This is the floor of a serving robot's upper body. It rests on four posts and carries two tray pillars. Coordinates are (x, y) in mm from the robot's axis, y to the rear.

- Posts, 20 mm across, M6 thread: (±58, −92), (±190, 105).
- Pillar feet, M6 from above: (±75, ±168), (±75, ±198). Each pillar presses down with 400 N, at y ±224.
- Below, M5: damper brackets at (±157, 26) and (±157, 58), each pushing up with 170 N.
- Below: lidar, M3 at (±23, −131) and (±23, −161), with its lead at (0, −146); covers, M4 at (±120, −42) and (±110, 175).
- Above, M4: shell brackets (±205, ±126), deck cover (±112, ±186).
- Above, M3: boards centred at (0, 74), holes 91 by 55 apart, and at (−165, 0), holes 93 by 137.
- Cable opening 95 by 97, centred at (0, −18). Light lead at (236, 0).
- The shell's inside radius is 265.5.
- 6,000 a year; keep it light, as the 55 kg robot runs on a battery.

Most neighbours screw into this plate and can only be reached from one side. So the plate itself holds the threads, and these set its thickness: 8 mm gives an M6 screw eight turns in 6061-T6.

Bending would allow less. The front pillar's load acts 132 mm ahead of the posts, so 400 N gives 53 N m. Across the 478 mm wide section at the front posts that is about 10 MPa. The cable opening and the light's hole leave only 395 mm at y = 0, and there the dampers' 340 N raises the moment to 60 N m: about 14 MPa, still far below the 240 MPa at which 6061-T6 yields. Steel of the same thickness would weigh almost three times as much, 12.3 kg instead of 4.2 kg.

The outline is a plain disc of 256 mm radius, 9.5 mm inside the shell. It is laser-cut flat with its openings, then drilled and tapped in a jig. Posts, damper brackets and lidar get clearance holes, since their threads are in the neighbours. The lidar's and the light's leads pass through 22 mm holes.

The part in FreeCAD (millimetres):

```python
"""Deck plate."""

import FreeCAD as App
import Part
from FreeCAD import Vector

SIDES = (1, -1)
CLEAR = {3: 3.4, 4: 4.5, 5: 5.5, 6: 6.6}
LIDAR_Y = -146
LIDAR_PITCH = (46, 30)
ROOF_SCREWS = [(s * x, y) for x, y in ((120, -42), (110, 175)) for s in SIDES]
WAIST_SCREW = (205, 140, 262)
DECK_SCREW = (112, 186)
PLATE_R, PLATE_T = 256, 8
CABLE_WAY = (90, 92, 14)
CABLE_WAY_Y = -18
CURB_T = 2.5
POSTS = [(s * x, y) for x, y in ((58, -92), (190, 105)) for s in SIDES]
FOOT_SCREWS = [(s * 75, y) for y in (168, 198) for s in SIDES]
WAIST_FOOT, BAND_LEAD = 14, (236, 0)
BOARD_MARGIN = 4.5
BOARDS = {"Motion board": (100, 64), "Computer": (102, 146)}
BOARD_PLACES = {"Motion board": (0, 74), "Computer": (-165, 0)}
ARM_X = 157
TAIL = (42, 60)
CLEVIS_PITCH = 32


def corners(across, along):
    return [(sx * across / 2, sy * along / 2) for sy in SIDES for sx in SIDES]


LIDAR_SCREWS = [(x, LIDAR_Y + y) for x, y in corners(*LIDAR_PITCH)]
WAIST_FEET = corners(2 * WAIST_SCREW[0], 2 * (WAIST_SCREW[1] - WAIST_FOOT))
CLEVIS_SCREWS = [(s * ARM_X, TAIL[0] + k * CLEVIS_PITCH / 2) for s in SIDES for k in SIDES]


def board_holes(board):
    length, width = BOARDS[board]
    return corners(length - 2 * BOARD_MARGIN, width - 2 * BOARD_MARGIN)


def board_feet(board):
    px, py = BOARD_PLACES[board]
    return [(px + x, py + y) for x, y in board_holes(board)]


PLATE_TAPS = {3: board_feet("Motion board") + board_feet("Computer"), 4: ROOF_SCREWS + WAIST_FEET + corners(2 * DECK_SCREW[0], 2 * DECK_SCREW[1]),
              6: [(x, s * y) for s in SIDES for x, y in FOOT_SCREWS]}


def pierce(plate, holes):
    """Takes round holes, as (diameter, places), out of the plate."""
    return plate.cut([Part.makeCylinder(d / 2, PLATE_T, Vector(x, y, 0)) for d, spots in holes for x, y in spots])


def cable_way(grow):
    length, width, radius = CABLE_WAY[0] + 2 * grow, CABLE_WAY[1] + 2 * grow, CABLE_WAY[2] + grow
    box = Part.makeBox(length, width, PLATE_T, Vector(-length / 2, CABLE_WAY_Y - width / 2, 0))
    return box.makeFillet(radius, [e for e in box.Edges if e.BoundBox.ZLength > PLATE_T / 2])


part = Part.makeCylinder(PLATE_R, PLATE_T).cut(cable_way(CURB_T))
part = pierce(part, [(22, [(0, LIDAR_Y), BAND_LEAD]), (CLEAR[6], POSTS), (CLEAR[5], CLEVIS_SCREWS), (CLEAR[3], LIDAR_SCREWS), *PLATE_TAPS.items()])

result = part
Part.show(result)
```
